- Gives a removable 1.9 mm guide rail something to screw to, along the top of an end wall of a pallet vehicle.
- The wall is 1.9 mm sheet. Its inner face is straight for 760 mm either side of the middle, then curves away.
- The rail lies on the wall's top edge. Nine M5 x 8 screws come down through it at 187 mm pitch, centred, 12.1 mm in from the wall's inner face.
- A pallet pushes the rail sideways with up to 1.5 kN when the vehicle brakes.
- The rail comes off for service, so the threads are used repeatedly.
- 100 a year.

Nine M5 threads can't be cut in 1.9 mm sheet, so a strip behind the wall's top edge provides them. It is S235, 6.35 mm thick. The screws reach 6.1 mm below the rail, so they use nearly the whole thickness and don't stick out beneath.

The strip is 18 mm wide, which leaves 3.4 mm of metal between the thread and the free edge. Its length of 1516 mm passes the end screws by 10 mm and stops 2 mm before the wall starts to curve, so it stays a straight cut.

Shared by nine screws, 1.5 kN is about 170 N each. The strip is laser cut, welded flush with the wall's top and tapped afterwards, so that heat doesn't spoil the threads.

CAD program (FreeCAD, mm):

```python
"""Rail ledge."""

import FreeCAD as App
import Part
from FreeCAD import Vector

SKIN = 1.9
THICK = 6.35
RAIL_LEDGE = (18, 1516)
RAIL_SCREW_IN = 14
RAIL_SCREW_YS = [k * 187 for k in range(-4, 5)]

ledge = Part.makeBox(*RAIL_LEDGE, THICK, Vector(-RAIL_LEDGE[0], -RAIL_LEDGE[1] / 2, -THICK))
holes = [
    Part.makeCylinder(5 / 2, THICK + 2, Vector(SKIN - RAIL_SCREW_IN, y, -THICK - 1))
    for y in RAIL_SCREW_YS
]
ledge = ledge.cut(holes)

result = ledge.Solids[0]
Part.show(result)
```
